Rear wall of a bench pump's housing. Sizes in mm as (x, z): x from the pump's axis, positive to the right seen from the front; z up from the bench.

- Joins the bent 1.2 sheet housing flush at x = 28.5, z = 3 to 117.5. A removable panel closes the left at x = -103.5; its bends are 2.7 outside.
- Fan guard: 77 across, centred at (0, 148), its wires reaching into the plane of this wall.
- A 7 mm bush at (-35.75, 112.25) rests here with up to 85 N downward and must slide front to back.
- Three screw tabs with 10 × 5 tenons, centred at (-72.5, 113.5), (-72.5, 6.7) and (19.5, 6.7).
- Snap-in switch, 19.2 × 12.9, at (-88, 24); mains inlet, 27.5 × 31.5, at (-26, 27).
- M4 clinch studs for earth at (18, 18) and (-49, 18).
- Circuit board on four clinch standoffs, 4.2 holes, at x = -94 and -24, z = 52 and 100.
- 300 a year.

I make this wall as a separate flat blank because our brake can't close so deep a U. It is 1.2 mm DC01 like the rest of the housing, so the butt weld can be ground flush and disappear under the powder coat. The blank is laser cut, which needs no tooling at 300 a year.

The bush's hole is 7.2 mm and sits 0.1 mm high, so the 7 mm bush rests on its lower edge at the right height and still slides. The pressure there is 85 N / (7 × 1.2 mm) = 10 MPa, which thin sheet bears.

An arc of 39.5 mm radius is cut from the top edge. It clears the guard by 1 mm and keeps the wall out of the fan's air.

The tenon slots are 10.3 × 5.4 mm, so the tabs locate themselves before welding. The left corners have the panel's 2.7 mm radius. Round the earth studs the coating is masked, as their ring tags need bare metal. The bush's hole is plugged for coating too: a coat of 0.08 mm would narrow it to 7.04 mm, and one of 0.1 mm would grip the bush.

The part in build123d (millimetres):

```python
"""Back wall, drawn lying flat: y here is the height z above the bench, and z here runs from the outer face toward the housing's front."""

from build123d import *

M4 = 4
BUSH_D = 7
BUSH_HOLE = 7.2
STANDOFF_D = 4.2
FAN_HOLES = 71.5
FAN_Z = 148
ROD_X = FAN_HOLES / 2
LOWER_Z = FAN_Z - ROD_X
SHEET, BEND_R = 1.2, 1.5
LEFT = -103.5
BOTTOM = 3
TOP = 117.5
RELIEF_R = 39.5
SEAM_X, BUSH_HOLE_Z = 28.5, LOWER_Z + (BUSH_HOLE - BUSH_D) / 2
TAB_T = 5
TENON_W = 10
TAB_PLAY = 0.3
TAB_LEFT, TAB_RIGHT, MORTISE = -72.5, 19.5, (TENON_W + 0.3, TAB_T + 0.4)
TAB_HIGH, TAB_LOW = TOP - SHEET - TAB_PLAY - TAB_T, BOTTOM + SHEET
TABS = [(TAB_LEFT, TAB_HIGH), (TAB_LEFT, TAB_LOW), (TAB_RIGHT, TAB_LOW)]
BOARD_W = 78
BOARD_H = 56
BOARD_X = -59
BOARD_Z = 76
BOARD_HOLES = [(x, y) for x in (4 - BOARD_W / 2, BOARD_W / 2 - 4) for y in (4 - BOARD_H / 2, BOARD_H / 2 - 4)]
STANDOFFS = [(BOARD_X + x, BOARD_Z + y) for x, y in BOARD_HOLES]
SWITCH_X = -88
SWITCH_Z = 24
SWITCH_HOLE = (19.2, 12.9)
SOCKET_X = -26
SOCKET_Z = 27
SOCKET_HOLE = (27.5, 31.5)
EARTH_X, BOND_X, EARTH_Z = 18, -49, 18  # the wall is masked bare under the ring tags


def wall_cuts():
    """Air relief and mortises, the same in the front and the back wall."""
    with BuildSketch() as cuts:
        with Locations((0, FAN_Z)):
            Circle(RELIEF_R)
        with Locations([(x, z + TAB_T / 2) for x, z in TABS]):
            Rectangle(*MORTISE)
    return cuts.sketch


# Butt-welded to the shroud and ground flush, as the brake can't close so deep a U
with BuildPart() as part:
    with BuildSketch() as outline:
        with Locations((LEFT, BOTTOM)):
            Rectangle(SEAM_X - LEFT, TOP - BOTTOM, align=Align.MIN)
        fillet(outline.vertices().group_by(Axis.X)[0], BEND_R + SHEET)
        add(wall_cuts(), mode=Mode.SUBTRACT)
        with Locations((-ROD_X, BUSH_HOLE_Z)):
            Circle(BUSH_HOLE / 2, mode=Mode.SUBTRACT)
        with Locations((SWITCH_X, SWITCH_Z)):
            Rectangle(*SWITCH_HOLE, mode=Mode.SUBTRACT)
        with Locations((SOCKET_X, SOCKET_Z)):  # IEC 60320 C14 with fuse drawer
            Rectangle(*SOCKET_HOLE, mode=Mode.SUBTRACT)
        with Locations((EARTH_X, EARTH_Z), (BOND_X, EARTH_Z)):
            Circle(M4 / 2, mode=Mode.SUBTRACT)
        with Locations(STANDOFFS):
            Circle(STANDOFF_D / 2, mode=Mode.SUBTRACT)
    extrude(amount=SHEET)

result = part.part
```
